The housing under a laboratory sample tray is open below and has a window in its rear wall. One part must close both and carry the power socket. 3,000 a year.

Datum: the tray's turning axis; heights from the ends of the screw bosses, up positive; mm.
- Housing outline at height 0, not to be overstepped: (−14.69, 143.26), (−84.26, 73.69), (−84.26, −44.69), (−14.69, −114.26), (132.39, −114.26), (132.39, 143.26).
- Six M3 bosses, at height 0: (−5, −109.5), (−79.5, −35), (−79.5, 64), (−19, 132.2), (121, 138.5), (121, −109.5).
- Rear window: x −5.7 to 55.7 at height 30.5, slightly wider below.
- Socket: M16 thread, flange 19 across, centred at x 9, height 16.5, facing rearward.
- Beside the socket, at least 80 mm² of openings for warm air.
- Nothing more than 3 mm below the bosses, screw heads included.
- Must come off for service.

Closing two faces at right angles suits one bent sheet: a separate socket panel would need its own fixings. I use 2.5 mm aluminium 5052-H32, laser cut, because it bends on an inner radius of one thickness without cracking.

The plate lies 0.26 mm inside the housing's outline at the front, rear and left, and 0.9 mm inside at the right. Along the two slopes, corners set in by only 1 mm along x or y would overstep the outline by 0.03 mm: that is 0.71 mm square to the slope, and the housing's walls lean in by 0.74 mm. Both sloping edges are therefore moved in by a further 0.5 mm, and lie nearly 0.5 mm inside. At the rear a panel 60 mm wide turns up to 29.5 mm above the bosses, which fills the window with a small gap at each side. A relief 3 mm wide at each end of the bend keeps the corners from tearing.

The socket's hole is 16.2 mm for the M16 thread. Beside it, eight 4 mm holes give 8 × 12.6 = 100 mm² for air.

The six screw holes are 3.4 mm, countersunk to 6.8 mm from below. Heads of M3 countersunk screws then lie flush, and the 2.5 mm sheet stays within the 3 mm allowed.

The part in build123d (millimetres):

```python
"""Bottom plate. z = 0 is its underside, 2.5 below the ends of the screw bosses."""

from build123d import *

BASE_BOTTOM = 2.5
FRONT = -115
BACK = 144
STEP_X = 133
HOUSING = [(-15, BACK), (-85, BACK - 70), (-85, FRONT + 70), (-15, FRONT)]  # left end, at the housing's top; its walls lean in by 0.74 down to the bosses
PANEL_X, PANEL_TOP = (-5, 55), 32
PLATE_SCREWS = [(-5, FRONT + 5.5), (-79.5, FRONT + 80), (-79.5, BACK - 80), (-19, BACK - 11.8), (STEP_X - 12, BACK - 5.5), (STEP_X - 12, FRONT + 5.5)]
SOCKET, VENTS = (9, 19), [(x, z) for x in (28, 35, 42, 49) for z in (15, 23)]  # x, z on the rear panel
SOCKET_HOLE, VENT_D = 16.2, 4  # GX16 panel socket


def outline(points, inset=0, radius=0):
    with BuildSketch() as sketch:
        add(Face(Wire.make_polygon(points)))
        if radius:
            fillet(sketch.vertices(), radius)
        if inset:
            offset(amount=-inset, kind=Kind.INTERSECTION)
    return sketch.face()


def spun(points):
    """An outline in r, z turned about z."""
    return Solid.revolve(Face(Wire.make_polygon([(r, 0, z) for r, z in points])), 360, Axis.Z)


def plate_outline():
    """The flat of the plate; its rear edge has a relief at each end of the panel."""
    back, root = BACK - 1, BACK - 1 - 2 * BASE_BOTTOM
    shift = 0.7  # of the slopes' ends along x or y; it moves both sloping edges in by 0.5, inside the leaning walls
    return [(PANEL_X[0], root), (PANEL_X[0], root - 2), (PANEL_X[0] - 3, root - 2), (PANEL_X[0] - 3, back), (HOUSING[0][0] + shift, back), (HOUSING[1][0] + 1, HOUSING[1][1] - shift), (HOUSING[2][0] + 1, HOUSING[2][1] + shift), (HOUSING[3][0] + shift, FRONT + 1),
            (STEP_X - 1.5, FRONT + 1), (STEP_X - 1.5, back), (PANEL_X[1] + 3, back), (PANEL_X[1] + 3, root - 2), (PANEL_X[1], root - 2), (PANEL_X[1], root)]


def bent_tab(t, length, width):
    """A flange that leaves a sheet (z 0 to t) at y = 0 and bends up on an inner radius t, to z = length."""
    with BuildPart() as tab:
        with BuildSketch(Plane.YZ):
            with Locations((0, 2 * t)):
                Circle(2 * t)
                Circle(t, mode=Mode.SUBTRACT)
            Rectangle(2 * t, 2 * t, align=Align.MIN, mode=Mode.INTERSECT)
            with Locations((t, 2 * t)):
                Rectangle(t, length - 2 * t, align=Align.MIN)
        extrude(amount=width)
    return tab.part


with BuildPart() as plate:
    extrude(outline(plate_outline()), BASE_BOTTOM, (0, 0, 1))
    with Locations((PANEL_X[0], plate_outline()[0][1])):
        add(bent_tab(BASE_BOTTOM, PANEL_TOP, PANEL_X[1] - PANEL_X[0]))
    with BuildSketch(Plane.XZ.offset(-BACK)):
        with Locations(SOCKET):
            Circle(SOCKET_HOLE / 2)
        with Locations(VENTS):
            Circle(VENT_D / 2)
    extrude(amount=BASE_BOTTOM + 1.5, mode=Mode.SUBTRACT)
    with Locations(PLATE_SCREWS):
        add(spun([(0, 0), (3.4, 0), (1.7, 1.7), (1.7, BASE_BOTTOM), (0, BASE_BOTTOM)]), mode=Mode.SUBTRACT)

result = plate.part
```
